- Lets a motorised slide turn a stencil frame through a pin; a separate pivot, 800 mm along the frame, fixes its position.
- Datum: the pin's axis.
- The pin is 11.98 mm across and pushes square to the frame's side. Along the frame it must be free to move 10.3 mm each way.
- The frame is welded 6061 tube, 80 wide; its outer side is 65 from the pin.
- The pin's head sits 8.8 above the frame's top face.
- Force: 190 N at most. Any play shows up as print error.
- One a year, plus one for each new stencil.

Play matters across the frame and freedom matters along it, so the pin runs in a slot. The slot is milled to 12.02 mm, which leaves 0.04 mm on the pin. Its end centres are 24 mm apart: 12 mm each way against the 10.3 needed.

The rest is a laser-cut blank of 6061, which welds to the frame. At 8 mm thick it fits under the pin's head with 0.8 mm to spare. It is 112 x 70 mm and laps 32 mm onto the tube for the weld.

The outer end stops 15 mm beyond the pin, which leaves a 9 mm strip outside the slot. Under 190 N it bends with about 8 MPa.

CAD program (CadQuery, mm):

```python
"""Slotted lug."""

import cadquery as cq

STENCIL_W = 1240
STAGE_X = -685
LUG_SLOT = (12.02, 24)
LUG_XS = (-15, -STAGE_X - STENCIL_W / 2 + 32)
LUG_W = 70
LUG_T = 8


def plate(wide, long, thick, middle=(0, 0), corner=3):
    return (
        cq.Workplane("XY")
        .moveTo(*middle)
        .rect(wide, long)
        .extrude(thick)
        .edges("|Z")
        .fillet(corner)
    )


def plate_between(xs, ys, thick):
    return plate(xs[1] - xs[0], ys[1] - ys[0], thick, (sum(xs) / 2, sum(ys) / 2))


slot = (
    cq.Workplane("XY")
    .slot2D(LUG_SLOT[1] + LUG_SLOT[0], LUG_SLOT[0], 90)
    .extrude(LUG_T)
)
lug = plate_between(LUG_XS, (-LUG_W / 2, LUG_W / 2), LUG_T).cut(slot)

result = lug
```
